Joining a thin motor cup to its shaft is this part's whole task. It must run true at 5,500 rpm and pass on the drag torque of the shaft's two small ball bearings, under 0.01 N m. The motor's own 0.1 N m goes from the cup straight into the impeller, which is pressed and staked onto it.

The cup is 1 mm steel with a 12 mm centre hole; its upper face is 23.5 mm above the blower's underside, the datum here. The shaft is 3.995 mm, hardened, and comes from below. A preload spring 5.4 mm across pushes up on this part's foot with about 5 N, and needs the foot at 19.5 mm to keep that force. Round the spring stands the bearing tube, its rim flat from 9.4 to 11.4 mm diameter at 19.1 mm. Under a knock from above, the rotor has to land there and not on the bearings. The stator's bore is 12 mm up to 19.5 mm. Stay below 28 mm, where the inlet air passes. We build 50,000 a year.

A 1 mm sheet can't hold a 4 mm shaft square, so the boss gives the shaft 5.8 mm of bore, from 19.5 to 25.3 mm. It is reamed to 3.97 mm, a 0.025 mm press fit.

I cold head it in C10C, which is soft enough to stake. A 15 mm flange sits on the cup and squares it. The 12 mm spigot fills the hole, and a rim staked out to 13 mm underneath traps the sheet. Staking also swells the spigot tight in the hole, so the torque doesn't rely on the flange alone. Before staking there is no undercut, so the blank leaves its die freely.

The foot is 11 mm across. It covers the spring and overlaps the tube's rim by 0.8 mm all round, so a knock closes the 0.4 mm gap and lands there. Above the flange it narrows to a 9 mm nose.

The model, in FreeCAD:

```python
"""Rotor boss."""

import FreeCAD as App
import Part
from FreeCAD import Vector

SHEET = 1
BOSS_Z, BOSS_TOP, BOSS_D, BOSS_BORE, BOSS_FLANGE, BOSS_NOSE = 19.5, 25.3, 11, 3.97, 15, 9
CUP_TOP = 23.5
CUP_HOLE = 12
STAKE_D, STAKE_T = 13, 0.5


def turned(points):
    """A round solid from its outline in (r, z)."""
    outline = Part.makePolygon([Vector(r, 0, z) for r, z in points + points[:1]])
    return Part.Face(outline).revolve(Vector(0, 0, 0), Vector(0, 0, 1), 360)


def boss_outline(spigot_d=CUP_HOLE, stake_d=STAKE_D, stake_t=STAKE_T):
    """The boss's outside, from the axis at its foot round to the axis at its top. Staking its rim under the cup swells it tight in the hole."""
    spigot, under, flange, nose = spigot_d / 2, CUP_TOP - SHEET, BOSS_FLANGE / 2, BOSS_NOSE / 2
    return [(0, BOSS_Z), (BOSS_D / 2, BOSS_Z), (BOSS_D / 2, under - stake_t), (stake_d / 2, under - stake_t), (stake_d / 2, under), (spigot, under),
            (spigot, CUP_TOP), (flange, CUP_TOP), (flange, CUP_TOP + 0.7), (flange - 0.3, CUP_TOP + 1), (nose + 0.5, CUP_TOP + 1), (nose, BOSS_TOP), (0, BOSS_TOP)]


bore = Part.makeCylinder(BOSS_BORE / 2, BOSS_TOP - BOSS_Z + 2, Vector(0, 0, BOSS_Z - 1))
boss = turned(boss_outline()).cut(bore)

result = boss
Part.show(result)
```
